- Closes the gear chamber on one side of a crawler's hull and carries two wheel axles. Two per crawler, 200 a year; one shape must serve left and right.
- Datum: the hull's side face; y from mid-wheelbase, z from the floor. The face spans y ±205, z 28 to 124.
- Axle housings: spigot 30 mm, flange 62 mm, at y ±160, z 90.
- Four gear pins of 10 mm stand 3 mm proud at y ±52.5 and ±112.5, z 67.6.
- A drive shaft ends at y 0, z 67.6 in a 10 x 19 x 5 ball bearing, 1.5 to 6.5 mm outside the face. A circlip on it reaches the face.
- The chamber's mouth in the face: radius 33 mm round each gear pin, 25.5 mm round the axles and the drive shaft, with 12 mm fillets between.
- Loads: 150 N on a wheel, 97 mm out from the face; up to 1,100 N on the bearing.
- Grease and 0.3 bar of gas inside, 10 m of water outside.

Gear centres depend on this cover, so every seat is bored from the inside in one milling set-up. The plate is 6 mm of 6061, with 9 mm pads only at the two axles and the shaft's end.

The two inner pins locate it in 10.05 mm holes. The outer two have 10.3 mm, so that four pins don't fight each other.

Each housing is held by four countersunk M4 screws from inside, on a 42 mm circle. The wheel's 150 × 97 = 14.6 N m puts about 245 N into each screw on the loaded side.

The bearing seat lies behind a shallow 24 mm recess for the circlip, and 2 mm of metal stays outside it, so no seal is needed there. An O-ring groove follows the chamber. Twelve M4 screws hold the cover, and two tapped holes let screws push it off its pins. The outline is symmetrical, so it fits both sides.

The model, in CadQuery:

```python
"""Side cover. x runs along the hull from mid-wheelbase (the brief's y), y up from the floor (the brief's z); z = 0 is the hull's side face, and +z points outward."""

import math
import cadquery as cq


def sin(angle):
    return math.sin(math.radians(angle))


def cos(angle):
    return math.cos(math.radians(angle))


def polar(radius, *angles):
    return [(radius * cos(a), radius * sin(a)) for a in angles]


def pairs(*points):
    """Each point and its mirror image in x."""
    return [(s * x, y) for x, y in points for s in SIDES]


def both(*half):
    """A closed outline from its right half."""
    return [*half, *[(-x, *rest) for x, *rest in reversed(half) if x]]


SIDES = (-1, 1)  # left, right
EDGE = 0.4  # lead-in of shafts, seats and pin holes
NIP = 0.02  # off a seat that grips a bearing's outer ring or a dowel pin
SCREW = 4
CLEARANCE = 4.5
THICK_RING = (2.7, 1.55, 1.2)  # O-ring face groove: width, depth, and the land between it and the room it seals
TYRE_D = 180
WHEELBASE = 320
AXLE_Z = TYRE_D / 2
CHEEK_X = 84
TAIL_Y = -205
KEEL_Z = 28
DECK_Z = 108
EAR_Z = 124
CHEEK = both((142, KEEL_Z, 15), (-TAIL_Y, 70, 15), (-TAIL_Y, EAR_Z, 18), (128, EAR_Z, 15), (104, DECK_Z, 15))
COVER_T = 6
PAD_T = 9
PAD_D = 62
MODULE = 1.5
AXLE_TEETH = 30
IDLER_TEETH = 40
IDLER_Y = (MODULE * (AXLE_TEETH + IDLER_TEETH) / 2, MODULE * (AXLE_TEETH + 3 * IDLER_TEETH) / 2)
GEAR_Z = AXLE_Z - math.sqrt(IDLER_Y[0] ** 2 - (WHEELBASE / 2 - IDLER_Y[1]) ** 2)
IDLERS = [(y, GEAR_Z) for y in (-IDLER_Y[1], -IDLER_Y[0], *IDLER_Y)]
AXLES = pairs((WHEELBASE / 2, AXLE_Z))
IDLER_PIN_D = 10
END_BEARING_D, END_BEARING_W = 19, 5  # 6800
SPIGOT_D = 30
END_BEARING_X = 85.5
HOUSING_SCREWS = polar(21, 45, 135, 225, 315)
COVER_SCREWS = [(0, GEAR_Z - 34), (0, GEAR_Z + 34), *pairs((82.5, GEAR_Z - 33.5), (82.5, GEAR_Z + 33.5), (128, 111), (196, AXLE_Z), (160, 50))]
JACKING_HOLES = pairs((190, 112))  # two cover screws push the cover off its pins here


def down(z):
    """Looks down; its y is the piece's y and its x the piece's -x."""
    return cq.Plane(origin=(0, 0, z), xDir=(-1, 0, 0), normal=(0, 0, -1))


def bored(points, d, depth, z=0):
    """Bores with a lead-in, going up from z."""
    r = d / 2
    hole = (
        cq.Workplane("XZ")
        .polyline([(0, 0), (r + EDGE, 0), (r, EDGE), (r, depth), (0, depth)])
        .close()
        .revolve(360, (0, 0), (0, 1))
        .val()
    )
    return cq.Workplane("XY").pushPoints(points).eachpoint(lambda at: hole.moved(at)).translate((0, 0, z))


def tip_d(module, count):
    return module * (count + 2)


def gear_room(grow, depth):
    return (
        cq.Workplane("XY")
        .pushPoints(IDLERS)
        .cylinder(depth, tip_d(MODULE, IDLER_TEETH) / 2 + 1.5 + grow, centered=(True, True, False))
        .pushPoints([*AXLES, (0, GEAR_Z)])
        .cylinder(depth, tip_d(MODULE, AXLE_TEETH) / 2 + 1.5 + grow, centered=(True, True, False))
        .edges("|Z")
        .filter(lambda e: min(abs(e.Center().y - GEAR_Z), abs(e.Center().y - AXLE_Z)) > 0.01)
        .fillet(12 - grow)
    )


def groove(width, depth, land):
    """The O-ring groove round the gear room."""
    return gear_room(land + width, depth).cut(gear_room(land, depth))


CLIP_ROOM, END_SEAT = (24, 1.2), END_BEARING_X + END_BEARING_W - CHEEK_X
END = [(0, GEAR_Z)]

# plate and pads
cover = cq.Workplane("XY").polyline([(x, y) for x, y, _ in CHEEK]).close().extrude(COVER_T)
for x, y, radius in CHEEK:
    cover = cover.edges("|Z").edges(cq.selectors.NearestToPointSelector((x, y, COVER_T / 2))).fillet(radius)
cover = (
    cover.union(cq.Workplane("XY").pushPoints(AXLES).circle(PAD_D / 2).extrude(PAD_T))
    .union(cq.Workplane("XY").pushPoints(END).circle(32 / 2).extrude(PAD_T))
    .cut(groove(*THICK_RING))
)

# cover screws, jacking holes and housing screws
cover = (
    cover.copyWorkplane(cq.Workplane("XY"))
    .pushPoints(COVER_SCREWS)
    .circle(CLEARANCE / 2)
    .cutThruAll()
    .copyWorkplane(cq.Workplane("XY"))
    .pushPoints(JACKING_HOLES)
    .circle(SCREW / 2)
    .cutThruAll()
    .copyWorkplane(cq.Workplane(down(0)))
    .pushPoints([(x + u, y + v) for x, y in AXLES for u, v in HOUSING_SCREWS])
    .cskHole(CLEARANCE, 2 * 1.12 * SCREW, 90)
)

# spigots and idler pins; the inner two pins locate the cover
cover = (
    cover.cut(bored(AXLES, SPIGOT_D, PAD_T))
    .cut(bored(IDLERS[1:3], IDLER_PIN_D + 0.05, 3.5))
    .cut(bored(IDLERS[::3], IDLER_PIN_D + 0.3, 3.5))
)

# room for the circlip, end bearing
cover = (
    cover.cut(cq.Workplane("XY").pushPoints(END).circle(CLIP_ROOM[0] / 2).extrude(CLIP_ROOM[1]))
    .cut(bored(END, END_BEARING_D - NIP, END_SEAT - CLIP_ROOM[1], CLIP_ROOM[1]))
    .cut(cq.Workplane("XY").pushPoints(END).circle((END_BEARING_D - 3) / 2).extrude(END_SEAT + 0.5))
)

result = cover
```
